A container carrier's frame has two long girders, and this is the upper chord of one. The container stands directly on it.

- Web: a vertical plate 12 thick, with a straight top edge 14,100 long. At midspan it is 860 deep. The lower chord will have the same section as yours.
- Bending: 244 kNm at midspan, static. Keep the stress below 80 MPa, because the welds see every trip and bumps can double the load.
- The container can press 26 kN per metre on the top face, possibly right at one edge.
- Deck plate 10 thick on one side and arm plates on the other will be cut to meet your edges. The top must be one flat level for the container.
- Outdoors, salt air.
- 120 a year.

The web alone has a section modulus of 12 x 860² / 6 = 1.48 million mm³, so 244 kNm would stress it to 165 MPa, and a bump to 330. A chord 200 wide and 20 thick, with its twin below, raises the modulus to 4.86 million and brings the stress to 50 MPa.

The thickness is also settled by the container's edge load. The flange overhangs the web by 94, so 26 N/mm at its lip bends it by 26 x 94 / (20² / 6) = 37 MPa.

It is one rectangle of S355, 14,100 x 200 x 20, laser-cut. It needs no holes: everything meets it by welding, and its top stays clear for the container. The 20 mm edges give the deck and arm plates a full face to weld to. Paint after welding protects it.

CAD program (CadQuery, mm):

```python
"""Top flange."""

import cadquery as cq

DECK_Z = 1640
GIRDER_Y = 430
FLANGE_W = 200
FLANGE_T = 20
SPINE_Y = GIRDER_Y + FLANGE_W / 2
WEB_TOP = DECK_Z - FLANGE_T
DECK_END = 7050


result = (
    cq.Workplane("XY", origin=(0, SPINE_Y - FLANGE_W / 2, WEB_TOP))
    .rect(2 * DECK_END, FLANGE_W)
    .extrude(FLANGE_T)
)
```
